A 45 kg welding power source stands on its water cooler, and the cooler is bolted to a cart. The source's feet sit in 3 mm deep dents, so it can't slide, but it could hop out when the cart hits a sill. Design the tie between the two at the back. There are two per cart, 240 mm apart.

Both back faces lie in one plane. Measured from the cooler's top face, the cooler has an M6 thread 20 mm below and the source, whose case starts 8 mm up on its feet, has one 30 mm above, on the same vertical line. Let one tie hold 450 N upward by itself. Fitters remove it to lift the source off. The air is dusty and there is some spatter. We need 800 a year.

With both threads in one plane, the tie can stay flat: a strip of 3 mm S235, laser cut and powder coated, with no bends.

Two 6.6 mm holes, 50 mm apart, take the M6 screws. Their clearance lets the screws start when the two cases don't stack to the exact height. The strip is 30 mm wide and runs 12 mm past each hole centre, 74 mm in all, with 6 mm corners so that it doesn't catch hands or cables.

The weakest section is beside a hole: (30 − 6.6) × 3 = 70 mm². At 450 N that is 6 MPa, so strength leaves plenty in hand. Undoing the screws frees the source without touching the cooler's own bolts.

CAD program (CadQuery, mm):

```python
"""Stack strap."""

import cadquery as cq

# ties the welder to the cooler, at the back
WIDTH = 30
T = 3
BELOW = 20
ABOVE = 30
CLEAR = {2: 2.4, 2.5: 2.9, 3: 3.4, 4: 4.5, 5: 5.5, 6: 6.6, 8: 9}

result = (
    cq.Workplane("XY")
    .center(0, (ABOVE - BELOW) / 2)
    .rect(WIDTH, BELOW + ABOVE + 2 * 12)
    .extrude(T)
    .edges("|Z")
    .fillet(6)
    .cut(
        cq.Workplane("XY")
        .pushPoints([(0, -BELOW), (0, ABOVE)])
        .circle(CLEAR[6] / 2)
        .extrude(T)
    )
)
```
